Design the wheel that drives one rotor of a small quadcopter. Heights are from the top face of the upper ball bearing, whose inner ring is 4.1 mm across; the wheel stands on that ring.

The shaft is 2.99 mm thick, with two flats 2.5 mm apart from height 2.4 upward. The rotor's sleeve begins at 6.9, and 0.3 mm of end float must remain under it. The brass pinion has 11 teeth, module 0.3, 20°, profile shift +0.3. Its axis is 13.35 mm away and its teeth run from 1.9 to 5.6. The wheel is slid on from above, past the pinion.

A guard ring leaves 24.8 mm of diameter at height 2.4 and widens upward. Frame ribs below rise to 1.8 at the ring.

Torque is 11.5 mN m at most, speed up to 5,000 rpm, running dry and open to dust. Moulded centres may be 0.1 mm close. 400,000 a year.

The centre distance fixes the teeth: 2 x 13.35 / 0.3 - 11 = 78, with a profile shift of -0.3 to match the pinion. Acetal runs dry against brass and moulds complete with teeth and bore.

The tooth force is 11.5 / 11.7 = 1 N. On a 1.5 mm face that is 1 / (1.5 x 0.3) = 2.2 MPa, or 6 x 1 x 0.7 / (1.5 x 0.6²) = 8 MPa at the tooth's root, which is 0.6 mm thick and 0.7 mm below the tip. Acetal bears that easily, so the rim can be narrow. Roots 1.35 modules deep leave 0.105 mm for centres that come out close.

Three curved spokes join the rim to the hub and deepen toward it, while staying above the frame's ribs.

The hub ends at 6.6, which leaves the 0.3 mm float. Its 4.0 mm nose touches only the bearing's inner ring. The bore is round at the bottom, then two ramps lead onto its flats, so the wheel finds the shaft by turning. The lower tooth ends are chamfered 0.3 mm to slip past the pinion.

The part in build123d (millimetres):

```python
"""Main gear. Z = 0 is the ground under the quadcopter's feet; the bearing's top face, from which the brief counts, lies at BOSS_TOP."""

import math
from build123d import *

LEAD_IN = 0.3
MODULE, PRESSURE_ANGLE = 0.3, 20
GEAR_TEETH = 78
PINION_SHIFT = 0.3  # the gear has as much the other way
DEDENDUM = 1.35  # modules: deep roots keep the tips from bottoming where the moulded centres come out close
GEAR_BACKLASH = 0.07
TOOTH_CHAMFER = 0.3  # on the ends that slide into mesh
GEAR_Z, GEAR_FACE, GEAR_RIM_D = 28.7, 1.5, 20.0
GEAR_SPOKES, SPOKE_W, SPOKE_T, SPOKE_SWEEP, SPOKE_FILLET = 3, 2.4, 1.4, 11.0, 1.2
SPOKE_HAUNCH = 1.1  # the spokes deepen toward the hub
GEAR_HUB_D, GEAR_HUB_TOP, GEAR_NOSE_D = 4.7, 32.9, 4.0
BOSS_TOP = 26.3
END_FLOAT = 0.3  # between the gear's hub and the rotor's sleeve, so that the screw never loads the bearings
SHAFT_D = 2.99
SHAFT_FLATS, FLATS_Z, KEY_LEAD_IN = 2.5, GEAR_Z, 0.8  # two flats drive the gear and the rotor
KEY_PLAY = 0.04
UP = (Align.CENTER, Align.CENTER, Align.MIN)


def steps(first, last, count):
    return [first + (last - first) * i / count for i in range(count + 1)]


def about_y(half):
    return [*half, *((-x, y) for x, y in reversed(half) if x)]


def outline(points, plane=Plane.XY, radius=0.0, grow=0.0):
    """A polygon on a plane, grown all round and with rounded corners."""
    turn = sum(a[0] * b[1] - a[1] * b[0] for a, b in zip(points, [*points[1:], points[0]]))
    with BuildSketch(plane) as sketch:
        Polygon(*(points if turn > 0 else points[::-1]), align=None)
        if grow:
            offset(amount=grow, kind=Kind.INTERSECTION)
        if radius:
            fillet(sketch.vertices(), radius)
    return sketch.sketch


def level(z):
    return Plane.XY.offset(z)


def teeth(count, shift, backlash):
    """The outline of an involute spur gear, with a tooth on +X."""
    angle, pitch = math.radians(PRESSURE_ANGLE), MODULE * count / 2
    base, tip, root = pitch * math.cos(angle), pitch + MODULE * (1 + shift), pitch - MODULE * (DEDENDUM - shift)
    involute = lambda a: math.tan(a) - a
    half = (MODULE * (math.pi / 2 + 2 * shift * math.tan(angle)) - backlash) / (2 * pitch) + involute(angle)
    edges = []
    for i in range(count):
        def flank(radius, side, tooth=i):
            a = 2 * math.pi * tooth / count + side * (half - involute(math.acos(min(base / radius, 1))))
            return Vector(radius * math.cos(a), radius * math.sin(a))
        radii = steps(max(base, root), tip, 2)
        edges += [Edge.make_three_point_arc(*(flank(r, side) for r in radii)) for side in (-1, 1)]
        edges += [Edge.make_line(flank(root, side), flank(base, side)) for side in (-1, 1) if root < base]
        edges += [Edge.make_line(flank(tip, -1), flank(tip, 1)), Edge.make_line(flank(root, 1), flank(root, -1, i + 1))]
    return Face(Wire(edges))


nose, key, spoke_top = BOSS_TOP, FLATS_Z + END_FLOAT, GEAR_Z + (GEAR_FACE + SPOKE_T) / 2
with BuildPart() as gear:
    with BuildSketch(level(GEAR_Z)):
        add(teeth(GEAR_TEETH, -PINION_SHIFT, GEAR_BACKLASH))
        Circle(GEAR_RIM_D / 2, mode=Mode.SUBTRACT)
    extrude(amount=GEAR_FACE)
    tip = MODULE * (GEAR_TEETH / 2 + 1 - PINION_SHIFT)
    revolve(outline([(tip - TOOTH_CHAMFER, GEAR_Z), (tip + 1, GEAR_Z), (tip + 1, GEAR_Z + TOOTH_CHAMFER + 1)], Plane.XZ), Axis.Z, mode=Mode.SUBTRACT)
    # three spokes that sweep into one another round the hub
    with BuildPart(mode=Mode.PRIVATE) as spokes:
        with BuildSketch(level(spoke_top)) as star:
            with PolarLocations(0, GEAR_SPOKES):
                Rectangle(GEAR_RIM_D / 2 + 0.4, SPOKE_W, align=(Align.MIN, Align.CENTER))
            fillet(star.vertices().filter_by(lambda v: math.hypot(v.X, v.Y) < SPOKE_W), SPOKE_SWEEP)
            add(Face(Wire.make_circle(GEAR_RIM_D / 2 + 0.8), [Wire.make_circle(GEAR_RIM_D / 2)]))
            fillet(star.vertices().filter_by(lambda v: abs(math.hypot(v.X, v.Y) - GEAR_RIM_D / 2) < 0.01), SPOKE_FILLET)
        extrude(amount=-SPOKE_T - SPOKE_HAUNCH)
        low, rim = spoke_top - SPOKE_T, GEAR_RIM_D / 2
        under = [(GEAR_HUB_D / 2, low - SPOKE_HAUNCH), (rim - 1, low), (rim + 1, low), (rim + 1, nose), (GEAR_HUB_D / 2, nose)]
        revolve(outline(under, Plane.XZ), Axis.Z, mode=Mode.SUBTRACT)
    add(spokes.part)
    hub = [(0, nose), (GEAR_NOSE_D / 2, nose), (GEAR_HUB_D / 2, nose + 0.4), (GEAR_HUB_D / 2 + 0.03, GEAR_Z + GEAR_FACE / 2), (GEAR_HUB_D / 2 - 0.02, GEAR_HUB_TOP), (0, GEAR_HUB_TOP)]
    revolve(outline(hub, Plane.XZ), Axis.Z)
    # the bore is round below, and two ramps lead from there onto its flats
    bore, flat = (SHAFT_D + KEY_PLAY) / 2, (SHAFT_FLATS + KEY_PLAY) / 2
    with BuildPart(mode=Mode.SUBTRACT):
        extrude(outline(about_y([(bore + 0.05, nose), (bore + 0.05, key), (flat, key + KEY_LEAD_IN), (flat, GEAR_HUB_TOP)]), Plane.YZ), SHAFT_D, both=True)
        Cylinder(bore, GEAR_HUB_TOP, align=UP, mode=Mode.INTERSECT)
    with Locations((0, 0, nose)):
        Cone(SHAFT_D / 2 + 0.2, SHAFT_D / 2, LEAD_IN, align=UP, mode=Mode.SUBTRACT)

result = gear.part
```
